Last gear of a toy's drive, and half of its overload clutch. Datum: shaft axis, y = 0 at the case joint; mm.

- Shaft: 2.5; the gear may turn on it.
- Clutch hub, PA6, fixed to the shaft: 5.6 disc, y = 3.35 to 4.85; a 3.8 boss and six dogs go on to y = 5.45. Each dog's flanks rise 0.6 in 15° of turn, and its tip is 17.5° wide.
- Spring behind: 4.4 outside, front end at y = 7.5, 12.4 N.
- Driving pinion: PA6, 8 teeth, module 0.5, 25°, shift +0.3, 6.9 away, y = 2.75 to 7.1; 2.5:1.
- Another pinion, 7.2 away and 2.55 in radius, has teeth to y = 2.8, with 0.1 of float.
- Case wall: y = 7.35, with a 6 mm opening round the shaft that leaves room for a hub and the spring.
- It must carry 35 N·mm without slipping and slip near 56, either way, by lifting 0.5.
- 107 rpm, greased; 100,000 a year.

There is no length for a clutch beside the gear, so the gear covers it. A 5.8 mm pocket in its front swallows the hub, and six dogs on the pocket's floor match the hub's. They overlap by 0.5 mm, the lift allowed, and their tips stop 0.1 short of the hub's face so that the flanks carry the load. Both flanks have the same ramp, so it slips alike either way.

The teeth run from y = 3.35, clear of the other pinion, to 6.6. Lifted, they reach 7.1, still on the driving pinion and 0.25 off the wall. At 56 N·mm the tooth force is 11.2 N, or 11.2/(3.25 x 0.5 x 0.26) = 27 MPa, easy for acetal. The pocket leaves a rim of 1.35 mm under the roots.

A 5 mm hub behind seats the spring. The bore is 2.65, loose on the shaft, with a countersink at the pocket's floor. One moulding, drawn along the shaft.

The part in CadQuery (millimetres):

```python
"""Output gear."""

import math
import cadquery as cq


def tan(angle):
    return math.tan(math.radians(angle))


def polar(radius, angle):
    return radius * math.cos(math.radians(angle)), radius * math.sin(math.radians(angle))


LEAD_IN = 0.3
SPUR_FORM = (0.5, 25)
OUTPUT_TEETH = 20
SHIFT = 0.3
GEAR_DEDENDUM = 1.2
GEAR_THIN = 0.06
OUTPUT_Y, OUTPUT_END_Y = (3.35, 6.6), 7.5
KNURL_HUB_D = 5
OUTPUT_SINK = 0.5
CLUTCH_D, CLUTCH_Y, CLUTCH_BOSS_D, OUTPUT_BORE = 5.6, (OUTPUT_Y[0], 4.85), 3.8, 2.65
DOGS, DOG_H, DOG_RAMP, DOG_LIFT = 6, 0.6, 15, 0.5  # each flank rises over so many degrees of the turn; the dogs overlap by the lift
CLUTCH_END_Y = CLUTCH_Y[1] + DOG_H
RUNNING = 0.2  # clearance of the pocket over the clutch hub, on the diameter
SEAT = 0.15  # round what is only located


def across(y):
    """The plane for a sketch in (x, z); a positive extrusion runs toward -y."""
    return cq.Workplane("XZ", origin=(0, y, 0))


def boss(d, y0, y1):
    """A boss, pin or hole along y: d across, from y0 to y1."""
    return across(y0).circle(d / 2).extrude(y0 - y1)


def bore(d, y0, y1, lead=LEAD_IN):
    """A hole along y with a lead-in at its mouth y0."""
    way, r = math.copysign(1, y1 - y0), d / 2
    outline = [(0, y0), (r + lead, y0), (r, y0 + way * lead), (r, y1), (0, y1)]
    return cq.Workplane("XY").polyline(outline).close().revolve(360, (0, 0, 0), (0, 1, 0))


def teeth(y, form, count, shift, addendum, dedendum, thin):
    """The section of an involute gear with round roots, with a tooth on +x."""
    module, pressure_angle = form
    pitch = module * count / 2
    base, tip, root = pitch * math.cos(math.radians(pressure_angle)), pitch + module * (addendum + shift), pitch - module * (dedendum - shift)
    thickness = module * (math.pi / 2 + 2 * shift * tan(pressure_angle)) - thin

    def involute(r):
        angle = math.acos(min(base / r, 1))
        return math.tan(angle) - angle

    def flank(r, tooth, side):
        return polar(r, 360 * tooth / count + side * math.degrees(thickness / (2 * pitch) + involute(pitch) - involute(r)))

    middle = base + 0.4 * (tip - base)
    section = across(y).moveTo(*flank(base, 0, -1))
    for k in range(count):
        section = (
            section.threePointArc(flank(middle, k, -1), flank(tip, k, -1))
            .threePointArc(polar(tip, 360 * k / count), flank(tip, k, 1))
            .threePointArc(flank(middle, k, 1), flank(base, k, 1))
            .threePointArc(polar(root, 360 * (k + 0.5) / count), flank(base, k + 1, -1))
        )
    return section.close()


def gear(y, count):
    return teeth(y, SPUR_FORM, count, -SHIFT, 1, GEAR_DEDENDUM, GEAR_THIN)


def dogs(root_y, tip_y, inner_d, outer_d, turn):
    """A ring of clutch dogs. Their flanks are screw faces, which bear on their mates all through the lift."""
    top, near, far = 180 / DOGS - DOG_RAMP * DOG_LIFT / DOG_H, inner_d / 2 - 0.2, outer_d / 2 + 1
    wedges = []
    for k in range(DOGS):
        sections = []
        for y, half in ((root_y, top / 2 + DOG_RAMP), (tip_y, top / 2)):
            corners = [polar(r, turn + 360 * k / DOGS + side * half) for r, side in ((near, -1), (far, -1), (far, 1), (near, 1))]
            sections.append(cq.Wire.makePolygon([cq.Vector(x, y, z) for x, z in corners], close=True))
        wedges.append(cq.Solid.makeLoft(sections, True))
    ring = boss(outer_d, root_y, tip_y).cut(boss(inner_d, root_y, tip_y))
    return ring.intersect(cq.Workplane(obj=cq.Compound.makeCompound(wedges)))


pocket_d, tips = CLUTCH_D + RUNNING, CLUTCH_END_Y - DOG_LIFT
floor = tips + DOG_H

result = (
    gear(OUTPUT_Y[1], OUTPUT_TEETH)
    .extrude(OUTPUT_Y[1] - OUTPUT_Y[0])
    .union(boss(KNURL_HUB_D, OUTPUT_Y[1], OUTPUT_END_Y))  # the spring's seat
    .cut(bore(pocket_d, OUTPUT_Y[0], floor))
    .union(dogs(floor, tips, CLUTCH_BOSS_D + 2 * SEAT, pocket_d + 1, 180 / DOGS))
    .cut(bore(OUTPUT_BORE, floor, OUTPUT_END_Y, lead=OUTPUT_SINK))
)
```
